Two sheet-edge gauges on a seam welder slide along a common bar and are locked on it by hand knobs. Their carriers have round bores of 20.3 mm. The bar lies in half-round seats of 20 mm diameter on two posts, 1000 mm apart between centres and 15 mm thick, each with an M6 thread straight down from the seat. In use the middle of one gauge stands 288 mm from the first post's centre and that of the other 896 mm. A sheet pushed against a gauge loads the bar with about 20 N, and it may give 0.2 mm at most. Make 20 a year, for a shop with some damp and welding dust.

Stiffness is the only real demand, and the carriers' bores already set the diameter at 20 mm. The worst gauge stands 288 mm from a post. There 20 N bends the bar by F·a²·b² / (3·E·I·L) = 20 × 288² × 712² / (3 × 210 000 × 7854 × 1000) = 0.17 mm. That is inside the limit, though not by much. A tube of the same diameter would bend more.

Bright round bar comes straight and to size, so it is only sawn and drilled. Stronger steel would be no stiffer, and S235 is enough.

The length is 1030 mm, which brings each end 15 mm past its post's centre. Two 6.6 mm cross holes, 15 mm from the ends and in one plane, take the M6 screws down into the posts. The screws also stop the bar from turning. Zinc plating keeps rust off, so the carriers go on sliding.

The part in FreeCAD (millimetres):

```python
"""Gauge rod, drawn along Z from its end at the first post, whose centre is at z = 15; +Y is up in use."""

import FreeCAD as App
import Part
from FreeCAD import Vector

GAUGE_ROD_X = (-1200, -170)
GAUGE_ROD_D = 20
CLEAR = {3: 3.4, 4: 4.5, 5: 5.5, 6: 6.6, 8: 9, 10: 11, 12: 13.5, 16: 17.5}
BACK = Vector(0, 1, 0)
OVER = 1  # the holes run past the rod on both sides


def span(ends):
    return ends[1] - ends[0]


def holes(shape, d, points, depth, way):
    """Holes into the face that looks along way."""
    return shape.cut([Part.makeCylinder(d / 2, depth + 2 * OVER, p + way * OVER, way * -1) for p in points])


GAUGE_POST_X = (GAUGE_ROD_X[0] + 15, GAUGE_ROD_X[1] - 15)

p = Part.makeCylinder(GAUGE_ROD_D / 2, span(GAUGE_ROD_X))
p = holes(p, CLEAR[6], [Vector(0, GAUGE_ROD_D / 2, x - GAUGE_ROD_X[0]) for x in GAUGE_POST_X], GAUGE_ROD_D, BACK)

result = p
Part.show(result)
```
